- Movable crockery shelf in the upper right cupboard of a kitchen hutch; one per hutch, 60 a year.
- It lies between two uprights 372 mm apart. Take the left upright and the cupboard's back as datums.
- Four pins carry it, two in each upright, 37 and 357 mm in front of the back. They are 5 mm thick and stand out 8 mm. A collar 1 mm thick on each pin lies against the upright and rises 1 mm above the pin.
- The cupboard is 394 mm deep, up to the rear of the front frame.
- The door opening in that frame starts 37 mm from the left upright and ends flush with the right one, so it is 335 mm wide. It is 478 mm high. A door catch stands 13 mm into its left side, up to 118 mm above its lower edge.
- The shelf must come out through this opening by hand, without tools.
- Load: 200 N spread over it, with at most 2 mm of sag.
- Steamy kitchen air.

The shelf has to reach pins on both uprights yet leave through a narrower opening. A board short enough to slide straight out, 335 mm, would leave 37 mm of gap for pins only 8 mm long. So it is 369 mm long, with 1.5 mm of play at each end to clear the 1 mm collars, and is tilted to come out. At 30 degrees it takes up 369 × cos 30° + 18 × sin 30° = 329 mm, which passes the opening above the catch.

It is plywood, 18 mm thick, which keeps its size in steam; a solid board would swell across its depth. Under 200 N it sags about 0.1 mm, taking 7,000 MPa.

The depth of 380 mm covers both rows of pins and ends short of the front frame. The shelf is a plain rectangle from the panel saw, with no notches or holes, so it fits at any height and either way round.

The model, in FreeCAD:

```python
"""Short shelf.

The origin is the middle of its lower rear edge, 186 mm from the left upright and 1.5 mm in front of the cupboard's back; -Y points to the door.
"""

import FreeCAD as App
import Part
from FreeCAD import Vector

W = 1520
FRAME_T = 20
PLY = 18
PANEL_T = 12
POST_T = FRAME_T + PANEL_T  # a front post covers the edges of an end panel and of the frame that is planted on it
NICHE = 1098
RIGHT = W - POST_T
SHELF_D = 380
SHELF_PLAY = 1.5
x = RIGHT - NICHE - PLY - 2 * SHELF_PLAY
y = SHELF_D
z = PLY

result = Part.makeBox(x, y, z, Vector(-x / 2, -y, 0))
Part.show(result)
```
